A shoe hangs from an exoskeleton's shank by a 25 mm webbing loop, 1.5 mm thick. This part joins the loop to the ankle pivot, an 8 mm shoulder screw. Twenty a year.

In normal walking it only lifts the shoe. If the wearer misses a stair edge, 500 N pulls straight down on the loop. It swings 30° one way and 25° the other on every step, between two nylon washers of 16 mm diameter that leave 3.24 mm between them. With the shank at its shortest, a clamp collar ends 10 mm above the pivot's centre, and the part must pass under it. The webbing is sewn round it for good, so its edges mustn't cut. It sits beside the shoe, in sweat and floor water.

Everything happens in one plane, so a flat laser-cut plate will do. Stainless 304 needs no coating that the webbing could wear off. Sheet of 3.04 mm leaves 0.2 mm of play between the washers.

The eye is 8.3 mm, and the plate's top is a single arc of 9 mm radius about the pivot's centre, which clears the collar by 1 mm at every angle of the swing. A top with a short flat between two such arcs would clear it by 1 mm when upright, but only by about 0.2 mm when swung 30°. The eye's play on the screw, 0.15 mm to each side, would take nearly all of that, and the laser's tolerance could take the rest, so the plate might rub on the collar. Below the eye, a slot 4 mm high has 25 mm of straight length, so the webbing lies flat.

The bar under the slot is 5 mm deep. Taken as simply supported over 29 mm, with 500 N spread over the 25 mm webbing, it bends with 500 × (2 × 29 − 25)/8 = 2,060 N mm on 12.7 mm³. That is about 163 MPa, under the roughly 200 MPa at which 304 yields. Tumbling rounds the cut edges for the webbing.

The model, in OpenSCAD:

```openscad
// Stirrup anchor. The pivot's axis is x = y = 0; x runs down the leg and z outward from the wearer, and the plate starts at z = 6.56.

$fn = 96;

TUBE_Z = 24;  // the shank tube's axis, outward of z = 0
LOWER_TUBE = [25.4, 1.5];
STIRRUP_W = 25;
ANCHOR_T = 3.04;
ANCHOR_EYE = [8.3, 18];  // bore, outside
ANCHOR_SLOT = [13, 4];  // under the pivot, height
ANCHOR_BAR = 5;
ANKLE_WASHER = [8.4, 16, 1.6];
ANKLE_PLAY = 0.1;

ANKLE_SEAT = TUBE_Z - LOWER_TUBE[0] / 2;  // a washer, the anchor and a second washer lie between the tube and the screw's head
ANCHOR_Z = ANKLE_SEAT - ANKLE_WASHER[2] - ANKLE_PLAY - ANCHOR_T;
ANCHOR_BAR_X = ANCHOR_SLOT[0] + ANCHOR_SLOT[1];

bore = ANCHOR_EYE[0];
eye = ANCHOR_EYE[1];
top = ANCHOR_SLOT[0];
high = ANCHOR_SLOT[1];
w = (STIRRUP_W + high) / 2 + ANCHOR_BAR;
shoulder = top - ANCHOR_BAR;
lean = atan2(shoulder, w) + asin(eye / 2 / norm([shoulder, w]));  // of the sloping sides, from the y axis

shoulder_r = 8;
foot_r = 5;
// centre of the arc that touches both the sloping side and the straight one
shoulder_x = ((w - shoulder_r) * sin(lean) - (eye / 2 - shoulder_r)) / cos(lean);

module outline() {
    hull() {
        circle(d = eye);  // the top is one arc about the pivot and clears the collar at every angle
        for (side = [-1, 1]) {
            translate([shoulder_x, side * (w - shoulder_r)])
                circle(r = shoulder_r);
            translate([ANCHOR_BAR_X + ANCHOR_BAR - foot_r, side * (w - foot_r)])
                circle(r = foot_r);
        }
    }
}

module slot() {
    hull()
        for (side = [-1, 1])
            translate([top + high / 2, side * STIRRUP_W / 2])
                circle(d = high);
}

module anchor() {
    translate([0, 0, ANCHOR_Z])
        linear_extrude(height = ANCHOR_T)
            difference() {
                outline();
                circle(d = bore);
                slot();
            }
}

anchor();
```
